- Holds a welding hose bundle behind a robot's elbow, clear of the moving rod.
- Datum: the middle of a flat pad on the elbow housing, 76 mm long and 44 mm wide; x runs to the rear. The pad has two M6 threads, at x = -20 and x = 20.
- At the other end a sheet bracket lies under the stay. Its clamp bolt, M8, is at x = 335, 70 mm below the pad, and the bracket slopes down by 16 degrees to the rear. A pipe clip for the 40 mm bundle stands on top, on the same bolt.
- Bracket and clip must not twist round that bolt. The bracket has a second hole, 6.6 mm across, 45 mm nearer the pad.
- The bundle hangs with about 60 N; allow 180 N when the robot stops hard.
- The bundle runs close above, so no sharp corners.
- Spatter and dust. 300 a year.

This is a cantilever. From the pad's rear edge to the clip is 297 mm, so 180 N gives 53 N m. A flat strip 24 mm wide and 8 mm thick has a section modulus of 256 mm³ and sees 209 MPa, which S355 takes. At 6 mm it would see 371 MPa and yield.

One laser-cut strip with one bend does the job. The bend is 16 degrees at an inside radius of 18 mm, over twice the thickness, so the outside doesn't crack. It lies 52 mm behind the pad's edge. The clip then sits square on the slope, with no wedge or weld.

Two 6.6 mm holes, 40 mm apart, take the pad's screws. At the rear a 9 mm hole passes the clip's bolt, and an M6 thread 45 mm before it takes a second screw that stops the bracket from turning. The corners at both ends are rounded to 6 mm for the bundle's sake. A sagging bundle can also lie on the top edges, and would chafe if they stayed as square as the laser leaves them, so they are rounded to 1 mm all round while the strip is still flat.

The model, in CadQuery:

```python
"""Hose stay."""

import cadquery as cq

CLEAR = {3: 3.4, 4: 4.5, 5: 5.5, 6: 6.6, 8: 9, 10: 11, 12: 13.5, 16: 17.5, 20: 22}
BRACKET_SCREWS = [(-20, 0), (20, 0)]
HOSE_STAY_W, HOSE_STAY_T, HOSE_STAY_FLAT, HOSE_STAY_TIP, HOSE_STAY_BEND, HOSE_STAY_R = 24, 8, (-34, 90), 265, 16, 18
HOSE_STAY_EDGE = 1  # radius of the top edges, on which a sagging bundle can lie
BRACKET_LOCK = (-45, 0)
CLIP_AT = 250


def past_bend(x, radius, angle):
    """The underside of a strip that has been bent down at x."""
    return cq.Location((x, 0, -radius)) * cq.Location((0, 0, 0), (0, 1, 0), angle) * cq.Location((0, 0, radius))


def side_point(location, x, z):
    """A point of the strip's side view, given in the location's frame."""
    px, _, pz = (location * cq.Location((x, 0, z))).toTuple()[0]
    return px, pz


HOSE_STAY_END = past_bend(HOSE_STAY_FLAT[1], HOSE_STAY_R, HOSE_STAY_BEND)
HOSE_STAY_MID = past_bend(HOSE_STAY_FLAT[1], HOSE_STAY_R, HOSE_STAY_BEND / 2)

stay = (
    cq.Workplane("XZ")
    .moveTo(HOSE_STAY_FLAT[0], 0)
    .lineTo(HOSE_STAY_FLAT[1], 0)
    .threePointArc(side_point(HOSE_STAY_MID, 0, 0), side_point(HOSE_STAY_END, 0, 0))
    .lineTo(*side_point(HOSE_STAY_END, HOSE_STAY_TIP, 0))
    .lineTo(*side_point(HOSE_STAY_END, HOSE_STAY_TIP, HOSE_STAY_T))
    .lineTo(*side_point(HOSE_STAY_END, 0, HOSE_STAY_T))
    .threePointArc(side_point(HOSE_STAY_MID, 0, HOSE_STAY_T), (HOSE_STAY_FLAT[1], HOSE_STAY_T))
    .lineTo(HOSE_STAY_FLAT[0], HOSE_STAY_T)
    .close()
    .extrude(HOSE_STAY_W / 2, both=True)
)
stay = stay.faces("<X or >X").edges("not |Y").fillet(6)
stay = stay.edges("|X and >Z").fillet(HOSE_STAY_EDGE)  # runs on over the bend and round both ends

flat_top = cq.Workplane("XY", origin=(0, 0, HOSE_STAY_T))
tip_top = cq.Workplane(cq.Plane(HOSE_STAY_END * cq.Location((0, 0, HOSE_STAY_T))))
stay = (
    stay.copyWorkplane(flat_top)
    .pushPoints(BRACKET_SCREWS)
    .hole(CLEAR[6], HOSE_STAY_T)
    .copyWorkplane(tip_top)
    .pushPoints([(CLIP_AT, 0)])
    .hole(CLEAR[8], HOSE_STAY_T)
    .copyWorkplane(tip_top)
    .pushPoints([(CLIP_AT + BRACKET_LOCK[0], 0)])
    .hole(6, HOSE_STAY_T)
)

result = stay
```
